When a robot joint loses power, a sprung pin has to catch this part on the motor's rotor.
- It turns with a 24 mm shaft at up to 3,000 rpm, gripped between two bronze washers of 34 mm outside diameter under 190 N. Friction coefficient 0.2.
- It must hold 0.54 N m, and slip below 1.3 N m to spare the gear.
- The pin's axis is 36 mm from the shaft's. Held down, the pin shows a 3 mm waist, 3 mm high, which must pass freely. Let go, it shows its full 7 mm.
- From standstill, the catch must come within 100° of turning. A catch at full speed may come later, but must do no lasting damage.
- 800 a year.

Four points put a catch every 90°; three would allow 120°. The points reach 34 mm radius. They clear the pin's waist by 0.5 mm and overlap its full diameter by 1.5 mm. At 2 mm thick, the star has 0.5 mm above and below it in the waist.

Its bore is round, 24.2 mm, so only friction drives it. The washers bear on the hub from 12.1 to 15.5 mm radius, and it slips at 2 × 0.2 × 190 × 0.0138 = 1.05 N m.

The pin then stops only the star's own energy. With an inertia of 3.4 kg mm² at 314 rad/s that is 0.17 J. The points taper from 6.5 mm at the root to 1.6 at the tip, which keeps them light and lets them spring along their length. Blends of 6 mm radius ease the roots.

A flat shape suits laser cutting. The steel is 42CrMo4, hardened, because the blow is estimated to cause about 1,050 MPa. That is still to be tested.

The model, in build123d:

```python
"""Large brake star."""

import math
from dataclasses import dataclass
from build123d import *

TIGHT = 0.006
SEAM_GAP = 1
BAND_GROOVE = 1.2
BAND_STRETCH = 1
LEAD_NOTCH = 7
TAIL_IN_SEAL = 3
CLIP_GROOVE = 1.3
CLIP_LAND = 1.3
POST_ROOM = 5
REAR_BEARING_TOP = 4
STAR_T = 2
STAR_POINTS = 4
STAR_HUB = 3.5
STAR_ROOT = 6.5
STAR_TIP = 1.6
STAR_BLEND = 6
TUBE_STEP = 0.5
PIN_WAIST_D = 3
STAR_ROOM = 0.5


@dataclass(frozen=True)
class Module:
    """A joint module. Its z runs from the output to the cap, its x out of the side port, and they cross at its origin."""
    name: str
    r: float  # barrel
    front: float  # output end of the housing
    port: float  # end of the side port
    rim: float  # slanted cap seam, at the axis
    rise: float  # and how much higher it lies at the port
    top: float  # cap
    edge: float  # radius round the cap's top
    facets: tuple  # flats on the cap's edge
    posts: tuple  # standoff columns and cap screws
    post_r: float
    seat_r: float  # from here on: the port's socket
    seat_depth: float
    band_w: float
    seam_screw: tuple  # thread, length
    screws: int  # in each ring of screws
    cavity_r: float  # cable room in the port
    cavity_x: float
    gear: int  # strain wave size
    gear_r: float
    gear_flange: float
    gear_body_r: float
    gear_bolt_r: float
    gear_screw: int
    output_r: float
    output_bolt_r: float
    output_screw: tuple
    spline_r: float
    spline_w: float
    seal: tuple  # outside, width
    tail_seal: tuple  # bore, outside, width
    bearing: tuple  # number, bore, outside, width, inner ring's outside
    preload: tuple  # wave washer: waves, newtons
    slip: tuple  # the brake star's wave spring: thickness, newtons
    floor: float  # of the motor's room
    stator_r: float
    stack: float
    winding: float
    stator_bore_r: float
    magnet_bore_r: float
    deck: float
    tube_r: float
    tube_bore_r: float
    brake_at: float
    leads_at: float
    encoder_at: float
    phase_wire: float  # diameter
    motor: tuple  # N m, A, rpm
    torque: tuple  # continuous and peak, at the joint
    amps: float  # at the continuous torque

    slant = property(lambda m: math.degrees(math.atan2(m.rise, m.r)))
    seam = property(lambda m: Plane(Pos(0, 0, m.rim) * Rot(0, -m.slant, 0)))
    mouth = property(lambda m: Pos(m.port, 0, 0) * Rot(0, 90, 0))
    groove_r = property(lambda m: m.r - BAND_GROOVE)
    band_r = property(lambda m: m.groove_r - BAND_STRETCH)
    star_r = property(lambda m: m.pin_r - PIN_WAIST_D / 2 - STAR_ROOM)
    chamber_r = property(lambda m: m.post_r + POST_ROOM)
    gear_seat = property(lambda m: m.front + m.gear_flange + 0.5)
    output_z = property(lambda m: m.front - SEAM_GAP / 2)
    flange_z = property(lambda m: m.front - SEAM_GAP - m.seat_depth)
    flange_grip = property(lambda m: m.output_z - m.flange_z - m.output_screw[0] - 0.5)
    hub_r = property(lambda m: m.tail_seal[1] / 2 + 2)
    tail_r = property(lambda m: m.tail_seal[0] / 2)
    tail_end = property(lambda m: m.gear_seat - TAIL_IN_SEAL)
    tail_seal_z = property(lambda m: m.gear_seat - m.tail_seal[2])
    shaft_r = property(lambda m: m.bearing[1] / 2)
    journal_r = property(lambda m: m.shaft_r + TIGHT)
    nose_r = property(lambda m: m.shaft_r - 0.5)
    flat = property(lambda m: m.nose_r - 0.6)
    bearing_r = property(lambda m: m.bearing[2] / 2)
    front_bearing = property(lambda m: m.floor - m.bearing[3])
    rear_bearing = property(lambda m: m.deck + REAR_BEARING_TOP - m.bearing[3])
    web = property(lambda m: m.front_bearing - m.seal[1] - 1.5)
    gear_back = property(lambda m: m.web - 0.5)
    wave_z = property(lambda m: m.gear_back - m.spline_w)
    nose_end = property(lambda m: m.wave_z - CLIP_GROOVE - CLIP_LAND)
    case_ring_r = property(lambda m: m.gear_body_r - 3)
    stack_z = property(lambda m: m.floor + 1 + m.winding)
    pin_r = property(lambda m: m.stator_r + 1)
    riser_r = property(lambda m: m.pin_r + 0.5 + LEAD_NOTCH / 2)
    board_r = property(lambda m: m.chamber_r - 0.5)
    board_flat = property(lambda m: m.cavity_x - 1.5)
    ring_seat_r = property(lambda m: m.tube_r - TUBE_STEP)
    tie_r = property(lambda m: m.ring_seat_r + 5.5)
    spider_hub = property(lambda m: m.tie_r + 4.5)
    incremental_x = property(lambda m: -m.nose_r - 4.5)
    reader_r = property(lambda m: m.ring_seat_r + 6)


LARGE = Module(
    "Large", r=48.5, front=-59, port=70, rim=44.5, rise=8.5, top=67, edge=6, facets=(180,), posts=(45, 135, 225, 315), post_r=40,
    seat_r=42.5, seat_depth=12, band_w=15, seam_screw=(4, 12), screws=8, cavity_r=33, cavity_x=39,
    gear=20, gear_r=45, gear_flange=15, gear_body_r=36, gear_bolt_r=41, gear_screw=20, output_r=31, output_bolt_r=23, output_screw=(4, 16),
    spline_r=25.5, spline_w=9, seal=(32, 4), tail_seal=(20, 26, 4), bearing=(6805, 25, 37, 7, 28.8), preload=(5, 150), slip=(0.6, 190),
    floor=-15, stator_r=35, stack=18, winding=5, stator_bore_r=25.5, magnet_bore_r=20, deck=15, tube_r=8, tube_bore_r=6.5,
    brake_at=90, leads_at=270, encoder_at=195, phase_wire=1.8, motor=(1.25, 10.3, 3000), torque=(63, 107), amps=8)


def star_sketch(m):
    hub, tip = m.nose_r + STAR_HUB, m.star_r
    with BuildSketch() as star:
        Circle(hub)
        with PolarLocations(0, STAR_POINTS, m.brake_at + 180 / STAR_POINTS):
            Polygon((hub - 1, -STAR_ROOT / 2), (tip, -STAR_TIP / 2), (tip, STAR_TIP / 2), (hub - 1, STAR_ROOT / 2), align=None)
        fillet([v for v in star.vertices() if math.hypot(v.X, v.Y) < hub + 1 and abs(v.Y) > 0.01], STAR_BLEND)
        fillet([v for v in star.vertices() if math.hypot(v.X, v.Y) > tip - 1], 0.5)
        Circle(m.nose_r + 0.1, mode=Mode.SUBTRACT)
    return star.sketch


m = LARGE

with BuildPart() as part:
    extrude(star_sketch(m), amount=STAR_T)

result = part.part
```
